A 40 × 40 × 10 mm fan, 17 g, must hang from an amplifier case's roof and blow rearwards. Take x from the case's centre, z from its underside, y back from the fan's inlet face. The fan's centre is at z 27; M3 screws come from behind through its corners at x −16, z 11 and x 16, z 43. The roof, at z 40, has M3 threads at x ±61, y 10; within x ±45 it rises to z 49.5 or more. Boards with parts up to z 24 begin at x ±35, and the floor under the bracket, the front panel's flange, is at z 4.2. Foam strips, 10 wide and 42 high, centred at x ±29, z 27, stick to its front and meet a grille at y −8.5. Dry car boot, 10 g shocks. The fan must come out forwards with the boards in place. 20,000 a year.

The load is small: 17 g at 10 g is 1.7 N. Reach and clearance shape the part. It is one piece of 1.5 mm galvanised steel from a progressive die, which needs no paint.

A 68 × 43 mm plate carries the fan and gives both foam strips their full footing. It fits between the boards with 1 mm a side, and under the raised roof with 1 mm at the centre.

Arms at z 27 to 36 pass 3 mm above the parts on the boards, so the bracket slides out forwards. At x ±61 a 12 mm wide tab rises from each arm and folds back under the roof, with a 3.4 mm hole at y 10.

The fan screws go into clinch nuts in 4.2 mm holes, because the sheet alone would give only three turns of thread. The 36 mm air opening leaves 2.5 mm of steel beside those holes.

The model, in FreeCAD:

```python
"""Fan bracket. The fan lies against the face at y = 0."""

import math

import FreeCAD as App
import Part
from FreeCAD import Vector

ROOF_Z = 40
BAND_X = 52
GROOVE_W = 7
FIN_PITCH = 11
M3_CLEAR = 3.4
INNER = BAND_X + (GROOVE_W + FIN_PITCH) / 2
BRACKET_T = 1.5
NUT_HOLE = 4.2
FAN_P = 32
FAN_Z = 27
FAN_PLATE_W, FAN_PLATE_H, FAN_OPENING, FAN_ARM_Z, FAN_TAB_W, FAN_TAB_L, FAN_TAB_HOLE = 68, 43, 36, (27, 36), 12, 15, 10
FAN_SCREWS = [(s * FAN_P / 2, FAN_Z + s * FAN_P / 2) for s in (-1, 1)]

(low, high), half = FAN_ARM_Z, BRACKET_T / 2
bend_in = 1.5 * BRACKET_T - half
bend_out = bend_in + BRACKET_T

plate = Part.makeBox(
    FAN_PLATE_W, BRACKET_T, FAN_PLATE_H,
    Vector(-FAN_PLATE_W / 2, -BRACKET_T, FAN_Z - FAN_PLATE_H / 2),
)
arms_w = 2 * INNER + FAN_TAB_W
arms = Part.makeBox(arms_w, BRACKET_T, high - low, Vector(-arms_w / 2, -BRACKET_T, low))

# The section of a bent steel sheet.
tab_x = INNER - FAN_TAB_W / 2
bend_z = ROOF_Z - bend_out


def bend(radius):
    """Quarter arc from the upright leg to the flat one."""
    d = radius * math.sqrt(0.5)
    return Part.Arc(
        Vector(tab_x, bend_in - radius, bend_z),
        Vector(tab_x, bend_in - d, bend_z + d),
        Vector(tab_x, bend_in, bend_z + radius),
    ).toShape()


flat_leg = Part.makePolygon([
    Vector(tab_x, bend_in, ROOF_Z),
    Vector(tab_x, FAN_TAB_L, ROOF_Z),
    Vector(tab_x, FAN_TAB_L, ROOF_Z - BRACKET_T),
    Vector(tab_x, bend_in, ROOF_Z - BRACKET_T),
])
upright_leg = Part.makePolygon([
    Vector(tab_x, 0, bend_z),
    Vector(tab_x, 0, high),
    Vector(tab_x, -BRACKET_T, high),
    Vector(tab_x, -BRACKET_T, bend_z),
])
section = Part.Wire([bend(bend_out)] + flat_leg.Edges + [bend(bend_in)] + upright_leg.Edges)
tab = Part.Face(section).extrude(Vector(FAN_TAB_W, 0, 0))

bracket = plate.multiFuse([arms, tab, tab.mirror(Vector(0, 0, 0), Vector(1, 0, 0))])

holes = [Part.makeCylinder(FAN_OPENING / 2, BRACKET_T, Vector(0, -BRACKET_T, FAN_Z), Vector(0, 1, 0))]
for x, z in FAN_SCREWS:
    holes.append(Part.makeCylinder(NUT_HOLE / 2, BRACKET_T, Vector(x, -BRACKET_T, z), Vector(0, 1, 0)))
for s in (-1, 1):
    holes.append(Part.makeCylinder(M3_CLEAR / 2, BRACKET_T, Vector(s * INNER, FAN_TAB_HOLE, ROOF_Z - BRACKET_T)))

result = bracket.cut(holes).removeSplitter()
Part.show(result)
```
